Job: hold one end of a wheel axle in a robot's hull and keep sewage out and 0.3 bar of nitrogen in. There are four per robot, 240 a year.

All distances run outward along the axle from the robot's middle. The hull's flat flank lies at 62.5, with four M4 threads on a 46 mm circle, at 25°, 155°, 205° and 335°. In it opens a 38 mm mouth, 3.7 mm deep. Below that a cone, at 30° to the axis, narrows from 37.6 mm to the 36 mm bore, which starts at 57.4; the cone leads an O-ring in. The ball bearing, 17 × 30 × 7, is already pressed on the axle when this part goes on, and lies from 43 to 50. The axle needs 0.2 mm of end play at each end. From 50.5 to 75.5 its track is 16.95 mm for two rotary seals, 17 × 30 × 7. The turning wheel hub starts at 72.

The wheel puts about 240 N on the bearing. Expect grit and standing water.

This is a round part that lives in sewage, so I turn it from stainless 303 bar. The spigot and the bearing seat are cut in one chucking, which keeps axle and hull bore in line.

The spigot is 35.96 mm for the 36 mm bore. Its bearing seat is 30.012 mm, a sliding fit, because the carrier has to pass over a bearing that is already on the axle. The shoulder stands 7.2 mm in and gives the 0.2 mm of end play.

Both seals go in from outside, into a 30 mm bore 15 mm deep. Back to back, one lip faces the water and the other the nitrogen, and they can be changed with the carrier in place. Between seals and bearing the bore narrows to 26 mm. I put the O-ring groove over that part, where 3.8 mm of wall remains beneath it.

The flange is 57 mm across and ends at 71, 1 mm short of the hub. The M4 heads are sunk into it, so nothing touches the turning hub.

The model, in CadQuery:

```python
"""Bearing carrier. Slides over one axle bearing and holds two lip seals."""

import math
import cadquery as cq

CLEAR = {2: 2.4, 3: 3.4, 4: 4.5, 5: 5.5, 6: 6.6, 8: 9}
HEAD_ROOM = {3: 6.5, 4: 8, 5: 9.5, 6: 11}  # counterbores for ISO 4762
LEAD = 0.5  # lead-in chamfer
PLAY = 0.04  # off the shaft of a pilot or plain bearing
SEAT = 0.012
GROOVE = {1.5: (1.2, 2), 2: (1.6, 2.5), 2.5: (2, 3.2)}  # O-ring cord: depth and width of its groove, which squeezes it by 20%
FLANK = 62.5
AXLE_BEARING_Y = 43
CARRIER_D, CARRIER_FLANGE, CARRIER_FACE, CARRIER_PCD, CARRIER_ANGLES = 36, 57, 71, 46, (25, 155, 205, 335)
AXLE_FLOAT = 0.4  # end float between the two carriers


def polar(r, degrees):
    return r * math.cos(math.radians(degrees)), r * math.sin(math.radians(degrees))


def o_groove(d, z, cord):
    """The four corners of an O-ring groove in a shaft of d, for a section of (radius, z) that runs up z."""
    depth, width = GROOVE[cord]
    root = round(d) / 2 - depth
    return [(d / 2, z - width / 2), (root, z - width / 2), (root, z + width / 2), (d / 2, z + width / 2)]


d, seat, shoulder = CARRIER_D - PLAY, AXLE_BEARING_Y, AXLE_BEARING_Y + 7 + AXLE_FLOAT / 2
bore = (30 + SEAT) / 2
flange = CARRIER_FLANGE / 2

section = [
    (bore, seat + LEAD),
    (bore + LEAD, seat),
    (d / 2 - LEAD, seat),
    (d / 2, seat + LEAD),
    *o_groove(d, 53, 1.5),
    (d / 2, FLANK),
    (flange - 0.3, FLANK),
    (flange, FLANK + 0.3),
    (flange, CARRIER_FACE - LEAD),
    (flange - LEAD, CARRIER_FACE),
    (15 + LEAD, CARRIER_FACE),
    (15, CARRIER_FACE - LEAD),
    (15, CARRIER_FACE - 15),
    (13, CARRIER_FACE - 15),
    (13, shoulder),
    (bore, shoulder),
]
carrier = cq.Workplane("XZ").polyline(section).close().revolve(360, (0, 0, 0), (0, 1, 0))

# The screws' heads bear 4.3 above the flank
carrier = (
    carrier.copyWorkplane(cq.Workplane("XY", origin=(0, 0, CARRIER_FACE)))
    .pushPoints([polar(CARRIER_PCD / 2, a) for a in CARRIER_ANGLES])
    .cboreHole(CLEAR[4], HEAD_ROOM[4], CARRIER_FACE - (FLANK + 4.3))
)

result = carrier
```
